Design the fitting that joins a drone's leg to its skid at right angles. Measure from the point where the two axes meet.

The skid is a 10 mm carbon tube that passes straight through. Foam sleeves on it butt against the fitting 20 mm to either side, and they hold the skid's axis 9 mm off the ground. The leg is a 16 mm carbon tube with a 1 mm wall that leans 24 degrees to the side. It ends 6.5 mm above the skid's axis, with a notch across its end, 10 wide along the skid and 7 deep, its inner corners rounded to 3.

A bad landing puts 44 N on the skid 116 mm out. At the fitting that is 4.7 N m of bending and 2.1 N m of twist in the leg. Neither tube may work loose by shaking, wet or at 70 °C. Both must come out for repair. 2,000 a year.

Two crossed bores in a small body suit a mould at this number. The material is PA6-GF30, parted through both axes, with slides for the bores.

The cross tube is 40 long and 12.5 across, so it stays 2.7 mm off the ground. The stem takes the leg 21.5 mm deep, with a rim round its mouth. A key on its floor fills the notch and takes the twist, 2,080/11.2 = 186 N on each flank.

Both seats are undrafted and a 0.6 mm slit is sawn from the skid's axis to the top. Two M2.5 screws in ears pinch the leg. An M2 screw passes through the notch and closes the body over the skid, whose bore is 0.05 mm tight. Nuts sit in hexagon pockets. The M2 nut has a nylon insert against shaking; the M2.5 nuts are plain, so their screws must be bought with a nylon locking patch.

Only friction stops the leg pulling out, and the corner between ear and rim is highly stressed in the bad landing. Both need testing, damp and hot.

The part in build123d (millimetres):

```python
"""Skid tee."""

from build123d import *

M25_CAP = (2.5, 4.5, 2.5, 2, 1.3)
M2_CAP = (2, 3.8, 2, 1.5, 1)
M25_NUT = (2.5, 5, 2, 2)  # plain, so that it sinks into the tee's ear
M2_LOCK_NUT = (2, 4, 1.8, 2.8)  # a catalogue size: ISO 10511 starts at M3
M25_HOLE = 2.7
M2_HOLE = 2.3
LEG_D = 16
SKID_D = 10
TUBE_EDGE = 0.3
TEE_PLAY = 0.15
SKID_PINCH = 0.05
LEAD_IN = 0.5
HEAD_PLAY, NUT_PLAY = 0.5, 0.1  # a knurled head turns freely in its pocket, and a nut's corners catch in theirs
DRAFT = 1
TEE_L, TEE_D, TEE_H, STEM_D, TEE_BLEND = 40, 12.5, 28, 19, 1
RIM_D, RIM_H = 20, 3
FACET_TOP, FACET_SINK = 14, 0.2
EAR_PITCH, EAR_Z, EAR_D, EAR_W = 24.5, 23.5, 8, 8
EAR_BLEND, EAR_WEB, EAR_SINK = 6, 5, 0.05  # the blends beside and under an ear run out just inside the stem's face
SCREW_SEAT = 2.5  # from the middle of the slit to the floor of a head's or nut's pocket
MID_SCREW_Z, MID_SEAT = 9, 5.5
TEE_SLIT_W = 0.6  # sawn; the ear screws pinch the leg before the ears' ends bear on each other, in a wide and damp bore too
TEE_SEAT = 6.5  # the leg stops this far above the skid's axis
NOTCH_W, NOTCH_DEPTH, NOTCH_RADIUS = 10, 7, 3
KEY_W, KEY_H = NOTCH_W - 0.15, NOTCH_DEPTH - 0.5
CORE_OUT = (6, 7)  # keeps the key's walls even
ON_BASE = (Align.CENTER, Align.CENTER, Align.MIN)
HANGING = (Align.CENTER, Align.CENTER, Align.MAX)


def corners(sketch, *points):
    """The sketch's corners that lie nearest to these points."""
    return [sketch.vertices().sort_by_distance((x, y, 0))[0] for x, y in points]


def seats(x, z, apart):
    """The planes on which the head and the nut of a screw along y bear."""
    return [Plane((x, side * apart, z), x_dir=(1, 0, 0) if x == 0 else (0, 0, 1), z_dir=(0, side, 0)) for side in (-1, 1)]


EAR_SEATS = [seats(side * EAR_PITCH / 2, EAR_Z, SCREW_SEAT) for side in (1, -1)]
MID_SEATS = seats(0, MID_SCREW_Z, MID_SEAT)


def screw_room(planes, screw_size, nut_size, hole):
    """A screw's hole, with a round pocket for its head and a hexagonal one that keeps its nut from turning."""
    head, captive = planes
    with BuildPart() as room:
        with BuildSketch(head):
            Circle((screw_size[1] + HEAD_PLAY) / 2)
        extrude(amount=EAR_W, taper=-DRAFT)
        with BuildSketch(head):
            Circle(hole / 2)
        extrude(amount=-(head.origin - captive.origin).length)
        with BuildSketch(captive):
            RegularPolygon((nut_size[1] + NUT_PLAY) / 2, 6, major_radius=False)
        extrude(amount=EAR_W, taper=-DRAFT)
    return room.part


def leg_seat(depth, play):
    """The room for a leg's end, from its mouth with a lead-in at z = 0 to its shoulder at z = depth."""
    radius = (LEG_D + play) / 2
    with BuildPart() as seat:
        with BuildSketch(Plane.XZ):
            Polygon((0, 0), (radius + LEAD_IN, 0), (radius, LEAD_IN), (radius, depth), (0, depth), align=None)
        revolve(axis=Axis.Z)
    return seat.part


def ears():
    """The tee's two ears, blended into the stem at their sides and below."""
    with BuildPart() as lugs:
        with BuildSketch(Plane.XZ) as side:
            with Locations((0, EAR_Z)):
                SlotCenterToCenter(EAR_PITCH, EAR_D)
                Rectangle(EAR_PITCH - 2 * EAR_WEB, EAR_D + EAR_WEB, align=(Align.CENTER, Align.MAX))
            fillet(corners(side, *[(end * (EAR_PITCH / 2 - EAR_WEB), EAR_Z - EAR_D / 2) for end in (1, -1)]), EAR_WEB - EAR_SINK)
        extrude(amount=STEM_D / 2, both=True, taper=DRAFT)
        with BuildSketch(Plane.XY.offset(FACET_TOP)) as plan:
            Circle(STEM_D / 2 - EAR_SINK)
            Rectangle(EAR_PITCH + 2 * EAR_D, EAR_W)
            fillet(plan.vertices().filter_by(lambda corner: abs(corner.X) < STEM_D / 2 and abs(corner.Y) > EAR_W / 4), EAR_BLEND)
        extrude(amount=TEE_H - FACET_TOP, mode=Mode.INTERSECT)
    return lugs.part


def tee_hollow():
    """The leg's seat, less the key across its floor, which is cored out."""
    with BuildPart() as hollow:
        with Locations(Plane((0, 0, TEE_H), x_dir=(1, 0, 0), z_dir=(0, 0, -1))):
            add(leg_seat(TEE_H - TEE_SEAT, TEE_PLAY))
        with BuildSketch(Plane.XZ):
            with Locations((0, TEE_SEAT)):
                RectangleRounded(KEY_W, 2 * KEY_H, NOTCH_RADIUS)
        extrude(amount=STEM_D, both=True, mode=Mode.SUBTRACT)
        with BuildSketch(Plane.XY.offset(TEE_SEAT)):
            RectangleRounded(*CORE_OUT, TEE_BLEND)
        extrude(amount=NOTCH_DEPTH, taper=-DRAFT)
    return hollow.part


def skid_seat():
    """The skid's bore, with a lead-in at each end."""
    radius, end = (SKID_D - SKID_PINCH) / 2, TEE_L / 2
    half = [(end - TUBE_EDGE, radius), (end, radius + TUBE_EDGE), (end, 0)]
    with BuildPart() as seat:
        with BuildSketch():
            Polygon(*[(-x, r) for x, r in reversed(half)], *half, align=None)
        revolve(axis=Axis.X)
    return seat.part


def tee_blank():
    """The tee as moulded. The skid's axis is x, the leg's is z, and the screw heads face -y, outward."""
    foot = TEE_D / 2 - FACET_SINK
    with BuildPart() as tee:
        # Stem, with a flat on each side that runs down to the cross tube
        Cylinder(STEM_D / 2, TEE_H, align=ON_BASE)
        for side in (1, -1):
            split(bisect_by=Plane((0, side * foot, 0), x_dir=(1, 0, 0), z_dir=(0, side * FACET_TOP, foot - STEM_D / 2)), keep=Keep.BOTTOM)
        Cylinder(TEE_D / 2, TEE_L, rotation=(0, 90, 0))
        fillet([edge for edge in tee.edges(Select.NEW) if (edge @ 0.5).Z > TEE_D / 8 and edge.geom_type != GeomType.LINE], TEE_BLEND)
        # Rim round the mouth
        with Locations((0, 0, TEE_H)):
            Cylinder(RIM_D / 2, RIM_H, align=HANGING)
        chamfer(tee.edges(Select.LAST).filter_by(lambda edge: edge.geom_type == GeomType.CIRCLE and edge.radius > (RIM_D + STEM_D) / 4), TUBE_EDGE)
        add(ears())
        add(skid_seat(), mode=Mode.SUBTRACT)
        add(tee_hollow(), mode=Mode.SUBTRACT)
        for planes in EAR_SEATS:
            add(screw_room(planes, M25_CAP, M25_NUT, M25_HOLE), mode=Mode.SUBTRACT)
        add(screw_room(MID_SEATS, M2_CAP, M2_LOCK_NUT, M2_HOLE), mode=Mode.SUBTRACT)
    return tee.part


with BuildPart() as tee:
    add(tee_blank())
    Box(2 * TEE_L, TEE_SLIT_W, 2 * TEE_H, align=ON_BASE, mode=Mode.SUBTRACT)

result = tee.part
```
